Please design the top of the column that carries a robot arm; one per robot, 150 a year. Its upper face is the datum, with the arm's axis at the centre.

- Below: four upright steel tubes, 40 mm square, at x ±91.5, y ±120. Side panels lie against planes at x ±113.
- Above: the arm's foot, 168 mm across. Four M10 screws at 45° on a 144 mm circle reach 15 mm below the datum. Two 8 mm dowels at x ±72 go 10 mm deep.
- A trim ring takes four M4 screws on a 192 mm circle, on the axes. A lid takes four more at x ±98, y ±130.
- Two 3.8 mm and two 1.8 mm cables rise through the middle. One lamp lead rises 96 mm out, 20° from x.

The arm puts up to 423 N m on it, in any direction: that is where its shoulder's brake slips.

This plate spreads the arm's moment into four tubes and fixes where the arm stands. Mild steel welds to the tubes. It is cut by laser, then tapped and reamed.

The M10 screws settle the 15 mm thickness: the thread is used over 1.5 diameters, with no nuts to reach inside the column. For bending, the worse direction is along y, between the tubes. There 423 / 0.24 = 1,763 N acts 69 mm from the screws, which is 122 N m. With two screw holes in the section, 206 × 15² / 6 = 7,725 mm³ gives 16 MPa.

The outline is 226 x 300 mm. Its long edges meet the side panels' planes, and its ends stand 10 mm past the tubes, which leaves room for a weld. A 60 mm hole passes the cables with their plugs, and a 7 mm one the lamp lead. The dowel holes are blind, so the dowels can't drop through.

CAD program (build123d, mm):

```python
"""Arm plate. z is counted from the floor: the upper face, which is the datum, lies at z = 1071."""

import math
from build123d import *

PITCH = {2: 0.4, 2.5: 0.45, 3: 0.5, 4: 0.7, 5: 0.8, 6: 1, 8: 1.25, 10: 1.5, 12: 1.75}
RIVET_NUT_HEAD = 1.5
DECK_Z = 287
DECK_T = 10
DECK_TOP = DECK_Z + DECK_T
POST = 40
POST_X = 91.5
SOLE_T = 10
ARM_PLATE_Y, ARM_PLATE_T, ARM_PLATE_HOLE, ARM_Z = 150, 15, 60, 1071
FRAME_X = POST_X + POST / 2 + RIVET_NUT_HEAD
LID_SCREW = (98, 130)
COLLAR_PCD = 192
WIRE_HOLE = 7
ARM_FOOT_PCD = 144
ARM_DOWEL = 8
ARM_DOWEL_IN = 10
DOWN = (Align.CENTER, Align.CENTER, Align.MAX)
CUT = Mode.SUBTRACT
BOTH = (-1, 1)


def bolt_circle(pcd, count, z=0, start=0):
    return [Rot(0, 0, start + k * 360 / count) * Pos(pcd / 2, 0, z) for k in range(count)]


def four(x, y, z=0):
    return [Pos(a * x, b * y, z) for a in BOTH for b in BOTH]


def holes(places, d, depth):
    with Locations(*places):
        Cylinder(d / 2, depth, align=DOWN, mode=CUT)


def tapped(places, m, grip):
    """Holes for a screw that goes in by grip, with room for the tap."""
    holes(places, m, math.ceil(2 * (grip + 3.2 * PITCH[m])) / 2)


def arm_foot_screws(z):
    return bolt_circle(ARM_FOOT_PCD, 4, z, 45)


def arm_dowels(z):
    return bolt_circle(ARM_FOOT_PCD, 2, z)


def at_height(places, z):
    return [Pos(0, 0, z) * p for p in places]


POST_Z = (DECK_TOP + SOLE_T, ARM_Z - ARM_PLATE_T)


def collar_screws(z):
    return bolt_circle(COLLAR_PCD, 4, z)


HALO_WIRE = Rot(0, 0, 20) * Pos(COLLAR_PCD / 2, 0)

with BuildPart() as plate:
    with BuildSketch(Plane.XY.offset(POST_Z[1])):
        RectangleRounded(2 * FRAME_X, 2 * ARM_PLATE_Y, 10)
        Circle(ARM_PLATE_HOLE / 2, mode=CUT)
    extrude(amount=ARM_PLATE_T)
    holes(arm_foot_screws(ARM_Z), 10, ARM_PLATE_T)
    holes(arm_dowels(ARM_Z), ARM_DOWEL, ARM_DOWEL_IN)
    tapped(collar_screws(ARM_Z) + four(*LID_SCREW, ARM_Z), 4, 7)
    holes(at_height([HALO_WIRE], ARM_Z), WIRE_HOLE, ARM_PLATE_T)

result = plate.part
```
